On a small ball screw, a lock nut has to clamp the inner rings of two bearings that lie deep in a housing. This part passes the force on.

Datum: the exposed face of the inner ring; distances run toward the nut.
- Shaft: 5 mm journal to 2.5, a 4.2 mm relief, then an M5 x 0.5 thread from 3.8 to 8.8.
- Inner ring face: 7.6 mm outside diameter.
- Standing housing bore round it: 10.4 mm, ending at 4.0.
- Lock nut: 11 mm across, so it can't enter that bore and mustn't rub on the housing.
- The nut is 4.0 long and needs thread over its whole length.
- Turns at 5,000 rpm with the shaft and mustn't tilt the ring.
- Axial load: 1,170 N peak.
- Greased, indoors. 500 a year.

Length comes first. The housing bore ends 4.0 mm from the ring and the nut must start by 4.8 to stay on its thread, so the collar is 4.5 mm long. That holds the turning nut 0.5 mm clear of the housing.

The outside is 7.4 mm, inside the ring's 7.6, so the collar can't touch the standing outer ring and has 1.5 mm to the bore. The hole is 5.03 mm: it slides over the thread and stays close on the journal.

Small chamfers at the ring's end leave a face of 7.0 by 5.43 mm, or 15 mm². At 1,170 N that is 76 MPa. The nut's clamping comes on top, but C45 yields only at about 340 MPa, or 5,200 N, which leaves 4,000 N for it.

It is turned and parted from bar. Parting alone doesn't make the faces parallel enough for a bearing ring, so both are ground, and the part is then blackened.

CAD program (FreeCAD, mm):

```python
"""Spacer collar. x = 0 is the nut's end, and x runs toward the bearing ring, whose face is at COLLAR_L."""

import FreeCAD as App
import Part
from FreeCAD import Vector

COLLAR_D, COLLAR_L, COLLAR_BORE = 7.4, 4.5, 5.03


def turned(outline):
    """A solid of revolution from (along, radius) points."""
    points = [Vector(x, 0, r) for x, r in outline]
    face = Part.Face(Part.makePolygon(points + points[:1]))
    return face.revolve(Vector(0, 0, 0), Vector(1, 0, 0), 360)


bore, outside, c = COLLAR_BORE / 2, COLLAR_D / 2, 0.2

result = turned([(0, bore), (0, outside), (COLLAR_L - c, outside), (COLLAR_L, outside - c), (COLLAR_L, bore + c), (COLLAR_L - c, bore)])
Part.show(result)
```
